The piece that makes the sound in an acoustic gramophone: a lever shakes its centre, and it must move the air in front of the horn's inlet.

- It lies in a round pocket of 51.4 mm diameter, between two rubber rings of 2.5 mm section and 46 mm inside diameter. The pocket is 4.4 mm deep.
- The lever's foot, about 4 mm square with a 1.3 mm hole, meets the centre 1.55 mm in front of the rim's middle plane.
- The centre moves up to 0.13 mm each way, at speech and music frequencies.
- Its stiffness alone brings the lever back to the middle.
- No air may leak past the rim.
- Moving mass dulls the high notes; stay under 1 g.

Annual quantity: 3,000.

To push air, the middle must move as one piece, while the edge gives way. A flat sheet would bend all over instead. So the middle is a shallow cone, 30 mm across and 1.5 mm high, and shallow ring-shaped waves surround it between radii of 15 and 22 mm. The waves let the cone travel its 0.13 mm and spring back.

The material is aluminium 5052-H32, 0.1 mm thick: light, and hard enough to spring. The whole piece weighs about 0.55 g.

The rim is flat from 22 mm outward, so both rubber rings, at a radius of 24.25 mm, bear on smooth metal. The pocket squeezes each from 2.5 to about 2.15 mm, which seals it. The outside diameter of 51 mm leaves 0.2 mm all round.

A flat top, 6 mm across, carries the lever's foot, with a 1.3 mm hole for a rivet.

The foil is cut, embossed in one press tool and pierced last, so the hole stays central.

The model, in FreeCAD:

```python
"""Diaphragm. A stiff cone in a corrugated surround."""

import math

import FreeCAD as App
import Part
from FreeCAD import Vector

DIAPHRAGM_D = 51
DIAPHRAGM_T = 0.1
DIAPHRAGM_CONE = 1.5
BAR_RIVET = 1.2


def ribbon_side(points, radius, d):
    """One side of a bent sheet, d to the left of its middle line: the first
    point, the start, middle and end of each bend, and the last point."""
    pts = [Vector(x, 0, z) for x, z in points]
    dirs = [(b - a).normalize() for a, b in zip(pts, pts[1:])]

    def beside(p, along):
        return Vector(p.x - along.z * d, 0, p.z + along.x * d)

    side = [beside(pts[0], dirs[0])]
    for p, u, v in zip(pts[1:-1], dirs, dirs[1:]):
        half = u.getAngle(v) / 2
        setback = radius * math.tan(half)
        inward = (v - u).normalize()
        middle = p + inward * (radius / math.cos(half) - radius)
        side += [
            beside(p - u * setback, u),
            beside(middle, (u + v).normalize()),
            beside(p + v * setback, v),
        ]
    side.append(beside(pts[-1], dirs[-1]))
    return side


def draw_side(side):
    """Lines and bends from the first point of a side to its last."""
    edges = []
    for i in range(1, len(side) - 1, 3):
        edges.append(Part.LineSegment(side[i - 1], side[i]).toShape())
        edges.append(Part.Arc(side[i], side[i + 1], side[i + 2]).toShape())
    edges.append(Part.LineSegment(side[-2], side[-1]).toShape())
    return edges


def ribbon(points, radius, t):
    """The section of a bent sheet, from its middle line."""
    upper = ribbon_side(points, radius, t / 2)
    lower = ribbon_side(points, radius, -t / 2)[::-1]
    edges = draw_side(upper)
    edges.append(Part.LineSegment(upper[-1], lower[0]).toShape())
    edges += draw_side(lower)
    edges.append(Part.LineSegment(lower[-1], upper[0]).toShape())
    return Part.Face(Part.Wire(edges))


DIAPHRAGM_LINE = [(BAR_RIVET / 2 + 0.05, DIAPHRAGM_CONE), (3, DIAPHRAGM_CONE), (15, 0), (16.5, 0.4), (18.5, -0.4), (20.5, 0.4), (22, 0), (DIAPHRAGM_D / 2, 0)], 1.5, DIAPHRAGM_T

diaphragm = ribbon(*DIAPHRAGM_LINE).revolve(Vector(0, 0, 0), Vector(0, 0, 1), 360)

result = diaphragm
Part.show(result)
```
